- Carries a mower's blade motor up and down to set the cut; travel 31 mm.
- Datum: the motor's mounting face, on its axis; up is positive.
- Motor: 52 mm across, 48 mm tall, 22 mm spigot, six M4 threads on a 40 mm circle. Three hold the motor, three a guard below. An O-ring of 46 × 1.5 mm seals its face.
- Two upright 6 mm rods at y = ±75, with plain bushes 8 mm across and 8 mm long.
- Lifting: two 4 mm steel pins at x > 0, at heights 85.1 and 92.7, tips 20.4 mm from the axis. They straddle the helical ledge of a cam, 3 mm thick with a lead of 36 mm, which reaches 25 mm from the axis. It lifts the upper pin; the lower one has a little play and keeps the cup from riding up.
- A bellows grips a 64 mm cylinder from −3 to +3.
- A fixed tower, 134 mm across with a 72 mm opening, stands inside the rods. At the lowest cut its top is at 57, and eight bosses on a 112 mm circle, the first at 22.5° from x, reach 66.
- Load: 40 N sideways at −15, when the guard meets a root.
- Wet below, dry inside; 60,000 a year.

The cup has to reach over the tower to its rods, so it is a deep pot with arms at the top. The arms start at 62 mm, 5 mm above the tower's top at the lowest cut, and pass between its bosses. Glass-filled nylon keeps the rods' line under load and takes pressed pins and bushes.

Each ear is 42 mm long with a bush at either end, so bush centres are 34 mm apart. The 40 N push puts 40 × 93 / 34 = 109 N on the lower pair. Even one bush alone would carry that at 2.3 MPa. The pins push up to 25 mm beside the rods' plane. The slide would jam only at a friction of 34 / 50 = 0.68.

The pot's wall is 2.4 mm and its floor 3 mm. A groove 1.15 mm deep squeezes the O-ring outside all six screws, so water in a screw hole stays out. A post on the rim holds both pins. The bush seats are moulded undersize, then drilled and reamed in one jig, because drafted bores wouldn't line up.

The model, in CadQuery:

```python
"""Motor cup; z = 0 lies 25 below the motor's mounting face. Hangs on the cam by two pins, and slides on the rods in two long ears with a bush at each end; their seats are moulded with stock and then reamed."""

import math
import cadquery as cq

WALL, THIN = 3, 2.4  # the pot's floor and its wall
DRAFT = 1  # degrees, on walls
SLOPE = math.tan(math.radians(DRAFT))
COVE = WALL / 2
THIN_COVE = THIN / 2
GRIP = 0.08  # interference of a bush in its reamed seat, and of a pin under its knurl
CUP_FLOOR, CUP_RIM, CUP_R, CUP_EAR, CUP_ARM = 22, 107, 32, 65, 87
MOTOR_PCD = 40
MOTOR_PILOT = 22
MOTOR_SEAL = (46, 1.5)
SEAL_GROOVE = 1.15
ROD_Y = 75
BUSH_D = 8
BUSH_SEAT = BUSH_D - GRIP
CAM_LEAD = 36
CAM_T = 3
CAM_MID = 114
FOLLOWER_D = 4
FOLLOWER_GAP = (CAM_T + FOLLOWER_D) / 2 * math.hypot(1, CAM_LEAD / (2 * math.pi * 20.5)) + 0.05
FOLLOWERS = (CAM_MID - FOLLOWER_GAP - 0.2, CAM_MID + FOLLOWER_GAP)  # the upper pin carries, the lower has play


def taper(x, y, tip, root, d, draft=DRAFT):
    """A drafted boss or core pin, d across at its tip."""
    h = abs(root - tip)
    cone = cq.Solid.makeCone(
        d / 2, d / 2 + h * math.tan(math.radians(draft)), h, cq.Vector(x, y, tip), cq.Vector(0, 0, root - tip)
    )
    return cq.Workplane(obj=cone)


def rib(start, end, tip, root, t=1.6, draft=0.6):
    """A drafted rib between two points of the plan, t thick at its tip."""
    (ax, ay), (bx, by) = start, end
    length = math.hypot(bx - ax, by - ay)
    h = abs(root - tip)
    grow = h * math.tan(math.radians(draft))
    plane = cq.Plane(
        origin=((ax + bx) / 2, (ay + by) / 2, tip), xDir=(bx - ax, by - ay, 0), normal=(0, 0, root - tip)
    )
    return (
        cq.Workplane(plane)
        .rect(length, t)
        .workplane(offset=h)
        .rect(length + 2 * grow, t + 2 * grow)
        .loft(ruled=True)
    )


flare = (CUP_RIM - CUP_FLOOR) * SLOPE
cup = taper(0, 0, CUP_FLOOR, CUP_RIM, 2 * CUP_R)
for s in (1, -1):
    cup = cup.union(taper(0, s * ROD_Y, CUP_EAR, CUP_RIM, BUSH_D + 4.4, 0.6))
    for a in (1, -1):
        cup = cup.union(rib((a * 12, s * (CUP_R - 3)), (a * 3.6, s * (ROD_Y - 3.6)), CUP_ARM, CUP_RIM, 1.8))

# roots of the arms
cup = (
    cup.edges()
    .filter(lambda e: CUP_ARM + 1 < e.Center().z < CUP_RIM - 1 and abs(e.Center().y) < CUP_R + 2)
    .fillet(THIN_COVE)
)

# holds the two followers
cup = cup.union(
    rib((CUP_R - 1, 0), (CUP_R + 8, 0), CUP_RIM - 3, CUP_RIM, 8.2).union(
        rib((CUP_R + flare - 2.1, 0), (CUP_R + 7.8, 0), FOLLOWERS[1] + 4.2, CUP_RIM, 7.9)
    )
)

room = taper(0, 0, CUP_FLOOR + WALL, CUP_RIM, 2 * (CUP_R - THIN)).edges("<Z").fillet(COVE)
motor_holes = (
    cq.Workplane("XY", origin=(0, 0, CUP_FLOOR - 1))
    .circle((MOTOR_PILOT + 0.2) / 2)
    .polarArray(MOTOR_PCD / 2, 0, 360, 6)
    .circle(4.4 / 2)
    .extrude(5)
)
follower_bores = (
    cq.Workplane("YZ", origin=(CUP_R - 3, 0, 0))
    .pushPoints([(0, z) for z in FOLLOWERS])
    .circle((FOLLOWER_D - GRIP) / 2)
    .extrude(20)
)
cup = cup.cut(room).cut(motor_holes).cut(follower_bores)

# groove of the motor's O-ring
r, z = MOTOR_SEAL[0] / 2 - 0.05, CUP_FLOOR + WALL - SEAL_GROOVE
cup = cup.cut(cq.Workplane("XY", origin=(0, 0, z)).circle(r + 2).circle(r).extrude(2))

# seats of the bushes, with a lead-in at each mouth
seats = (
    cq.Workplane("XY", origin=(0, 0, CUP_EAR))
    .pushPoints([(0, ROD_Y), (0, -ROD_Y)])
    .circle(BUSH_SEAT / 2)
    .extrude(CUP_RIM - CUP_EAR)
)
cup = (
    cup.cut(seats)
    .edges("%CIRCLE")
    .filter(lambda e: abs(e.radius() - BUSH_SEAT / 2) < 1e-4)
    .chamfer(0.4)
)

result = cup
```
